The fuel tank of a standby generator set is a sheet trough, 840 mm long, under a flat lid. We need a closure for its open ends, one design for both.

Inside, the trough is 555 mm wide and 105 mm high from its floor to the lid. Its lower corners have a radius of 2.5 mm, and its sheet is 2.5 mm mild steel. The closure sits 4 mm inside the trough's end, so the trough's floor stands out past it.

A round drain boss, 24 mm across with an M16 x 1.5 bore, goes on the outside at mid width. Put it as low as the projecting floor allows, so that little fuel stays behind.

Diesel may stand up to the filler's rim, 152 mm above the tank floor: 840 × 9.81 × 0.152 = 1,250 Pa. Nothing may seep. Two per tank makes 400 a year.

A flat plate is enough here. Across the 105 mm from floor to lid the fuel causes only 0.00125 × 105² / 8 / (2.5² / 6) = 1.7 MPa, so strength does not set the thickness. I take 2.5 mm S235 because the trough is the same, and both sides of the weld then melt alike.

The plate is cut by laser to 554 x 104.5 mm, 1 mm narrower and 0.5 mm lower than the inside of the trough. Its lower corners have the trough's 2.5 mm radius; square ones would foul the bends and hold the plate off the floor. A folded trough can come out 0.8 mm narrow, and a plate of the full 555 mm would not go into it; this one still has 0.2 mm of play there. The weld fills the gap.

The drain hole is 17 mm, so it leaves the boss's M16 bore open. Its centre is 12 + 3 + 1 = 16 mm above the lower edge: the boss's radius, about 3 mm for the weld round it, and 1 mm clear of the projecting floor. The crests of the boss's thread leave 14.4 mm open, so the lowest point of the way out is 16 − 7.2 = 8.8 mm above the tank floor, and only that depth of fuel stays behind. With the hole at mid width, the same plate fits both ends.

A boss only 0.5 mm over the floor would leave just 5.3 mm of fuel, but it could not be welded tight, as there would be no room for the weld under it. The boss is welded to the plate first. The seam along the floor is then welded from inside the trough, before the lid goes on, because the boss hides it from outside. The other seams are welded from outside; at the lower corners they must overlap this one and melt into it, or fuel creeps out along the gap between the two.

CAD program (OpenSCAD, mm):

```openscad
// Tank end. Heights are not from the tank floor: the trough's underside is at z = 50, and the plate's lower edge, on the tank floor, at z = 52.5.

$fn = 96;

FLOOR_Z = 50;
TANK_W = 560;
TANK_TOP = 160;
TANK_T = 2.5;
PLATE_PLAY = 0.5;  // at each side and under the lid, as a folded trough can come out 0.8 narrow
TANK_DRAIN_AT = [0, FLOOR_Z + TANK_T + 16];  // over the floor: the boss's radius of 12, 3 for its weld and 1 clear
DRAIN_PORT_D = 17;
eps = 0.01;

// The trough's inside, less the plate's play.
module tank_inside() {
    half = TANK_W / 2 - TANK_T - PLATE_PLAY;
    low = FLOOR_Z + TANK_T;
    top = TANK_TOP - TANK_T - PLATE_PLAY;
    hull() {
        for (side = [-1, 1])
            translate([side * (half - TANK_T), low + TANK_T])
                circle(r = TANK_T);
        translate([-half, low + TANK_T])
            square([2 * half, top - low - TANK_T]);
    }
}

module tank_end() {
    rotate([90, 0, 90])
        difference() {
            linear_extrude(TANK_T)
                tank_inside();
            translate([TANK_DRAIN_AT[0], TANK_DRAIN_AT[1], -eps])
                cylinder(d = DRAIN_PORT_D, h = TANK_T + 2 * eps);
        }
}

tank_end();
```
